Needed: the piece that fixes a burette clamp to a laboratory stand rod. Measure from the face of the clamp's hub, against which it seats.
- Hub: bore 8.0 mm, 9 mm deep, square to the rod. A 2.5 mm spring pin crosses the bore 4 mm inside the face, parallel to the rod, and sets the angle.
- Rods: 10 to 14 mm, entering from the side and held square whatever their size.
- An M6 x 1 thumbscrew, in line with the hub's bore, pushes the rod toward the hub. A hard twist gives 1,000 N.
- The clamp must not slide under 40 N along the rod, with 800 N on the screw.
- One burette alone twists the joint to the hub by 345 N mm.
- Splashes of dilute acid and caustic, wiped off.
- 5,000 a year.

Side entry makes this a C, and the screw's 1,000 N tries to open it. I hot forge it in CW617N brass, parted in the plane of the C, which needs no cores and gives a proof stress of 140 MPa or more. The back is 7.9 mm thick and 18 mm along the rod, with its middle 12.5 mm from the screw's line. With its edges rounded off, that makes about 96 MPa, and nearer 120 with the curve.

The rod lies in a 100-degree V whose bottom is 14.5 mm from the shoulder. The V is milled, because a drafted one would let the rod rock. Its flanks and the screw tip together press with 2.3 times the screw force, so friction of 0.1 holds 180 N. The mouth is about 16 mm, which clears a 14 mm rod.

Opposite the V, a boss gives the M6 thread 9 mm, one and a half diameters. The spigot is turned to 7.95 mm, a sliding fit that leaves room for retaining compound, and is cross drilled for the pin. Nickel plating takes the splashes.

CAD program (CadQuery, mm):

```python
"""Bosshead."""

from math import cos, radians, sin, tan
import cadquery as cq

CHAMFER = 0.5
HUB_DROP = 6.5
SPIGOT_D, SPIGOT_L, SPIGOT_PLAY = 8, 8.8, 0.05  # a sliding fit, filled with retaining compound
DOWEL_D = 2.5
DOWEL_Y = -2.5
NECK_D, NECK_L = 12, 5.5
FRAME_T, FRAME_TAPER = 18, 0.13  # the taper gives the forging its draft
SEAT_Y, SEAT_FLANK, SEAT_R, SEAT_SLOPE = -14.5, 9, 0.5, 40
EYE_D, EYE_Y, EYE_L, EYE_CROWN, EYE_EDGE, EYE_BLEND = 12, -35.3, 9, 0.5, 1, 1.5
FULL, LEAN = 0.3, 1.4
FRAME = [((0, -2.5), (0, -10.5), LEAN), ((4.4, -3.2), (1.6, -10.6), 1.3), ((6.3, -5.8), (3, -11.2), 1), ((9.4, -10), (5.4, -13), 0.6),
         ((12.5, -14.5), (8.4, -16.4), FULL), ((15.5, -20), (12.8, -20.8), FULL), ((16.4, -25.5), (13.6, -25.5), FULL), ((14.9, -32), (12.4, -30.8), FULL),
         ((10.8, -37.5), (9.8, -34), 0.7), ((7.2, -41.9), (8.4, -35.6), 1.2), ((3.5, -43.5), (7.6, -36.2), LEAN), ((-0.5, -42.4), (7, -36.2), LEAN),
         ((-1.5, -39), (6.8, -35.6), LEAN), ((0.5, -36.2), (7.2, -34.8), 1.3), ((3.8, -33.6), (8.2, -33.2), 0.8), ((7.1, -29.9), (9.8, -30.4), FULL),
         ((8.5, -25.5), (11.1, -25.5), FULL), ((7.6, -21.1), (10, -20), FULL), ((3.4, -18.8), (4.4, -16.4), 0.8), ((0, -17), (0, -13.2), 0.8),
         ((-3, -18.7), (-3.4, -15.7), 0.8), ((-6.2, -19.4), (-5.8, -16.9), FULL), ((-8.6, -17.8), (-6.2, -16.3), FULL), ((-8, -13.5), (-5, -13.6), 0.6),
         ((-6.9, -9), (-3.4, -11.4), 0.9), ((-5.9, -5), (-2.2, -10.8), 1.2), ((-4, -3), (-1.2, -10.5), LEAN)]
SCREW_D = 6


def make_bosshead_forging():
    sections = []
    for angle in (-90, -78, -60, -40, -22, -8, 0, 8, 22, 40, 60, 78, 90):  # the C frame, drafted and rounded from face to face
        k, rise = cos(radians(angle)), sin(radians(angle))
        points = []
        for rim, flat, lean in FRAME:
            swell = k**lean * (1 - FRAME_TAPER * abs(rise))
            x, y = (f + (r - f) * swell for r, f in zip(rim, flat))
            points.append(cq.Vector(x, y, FRAME_T / 2 * rise))
        edge = cq.Edge.makeSpline(points, periodic=True, parameters=list(range(len(FRAME) + 1)))
        sections.append(cq.Wire.assembleEdges([edge]))
    frame = cq.Workplane(obj=cq.Solid.makeLoft(sections))

    # neck and eye
    rounds = cq.Plane(origin=(0, 0, 0), xDir=(-1, 0, 0), normal=(0, 0, -1))
    neck = (
        cq.Workplane(rounds)
        .polyline([(0, 0), (0, -NECK_L - NECK_D / 4), (NECK_D / 2, -NECK_L), (NECK_D / 2, 0)])
        .close()
        .revolve(360, (0, 0, 0), (0, 1, 0))
    )
    eye_profile = (
        cq.Sketch()
        .polygon([(0, EYE_Y), (0, EYE_Y - EYE_L), (EYE_D / 2, EYE_Y - EYE_L + EYE_CROWN), (EYE_D / 2, EYE_Y - EYE_CROWN), (0, EYE_Y)])
        .vertices(">X")
        .fillet(EYE_EDGE)
    )
    eye = cq.Workplane(rounds).placeSketch(eye_profile).revolve(360, (0, 0, 0), (0, 1, 0))

    return (
        frame.union(neck)
        .union(eye)
        .edges("%BSPLINE")
        .filter(lambda e: e.Center().y < EYE_Y)
        .fillet(EYE_BLEND)
    )


spigot = (
    cq.Workplane("ZX")
    .circle((SPIGOT_D - SPIGOT_PLAY) / 2)
    .extrude(SPIGOT_L)
    .faces(">Y")
    .edges()
    .chamfer(CHAMFER)
)
dowel_hole = (
    cq.Workplane("XY", origin=(0, HUB_DROP + DOWEL_Y, 0))
    .circle(DOWEL_D / 2)
    .extrude(SPIGOT_D, both=True)
)

# the V, open toward the thumbscrew
seat_profile = (
    cq.Sketch()
    .polygon([(0, 0), (-SEAT_FLANK * tan(radians(90 - 2 * SEAT_SLOPE)), -SEAT_FLANK), (SEAT_FLANK, -SEAT_FLANK), (SEAT_FLANK, 0), (0, 0)])
    .vertices()
    .fillet(SEAT_R)
)
seat = (
    cq.Workplane("XY", origin=(0, SEAT_Y, 0))
    .transformed(rotate=(0, 0, -SEAT_SLOPE))
    .placeSketch(seat_profile)
    .extrude(FRAME_T, both=True)
)
screw_hole = (
    cq.Workplane("ZX", origin=(0, EYE_Y - EYE_L / 2, 0))
    .circle(SCREW_D / 2)
    .extrude(EYE_L, both=True)
)

result = make_bosshead_forging().union(spigot).cut(dowel_hole).cut(seat).cut(screw_hole)
```
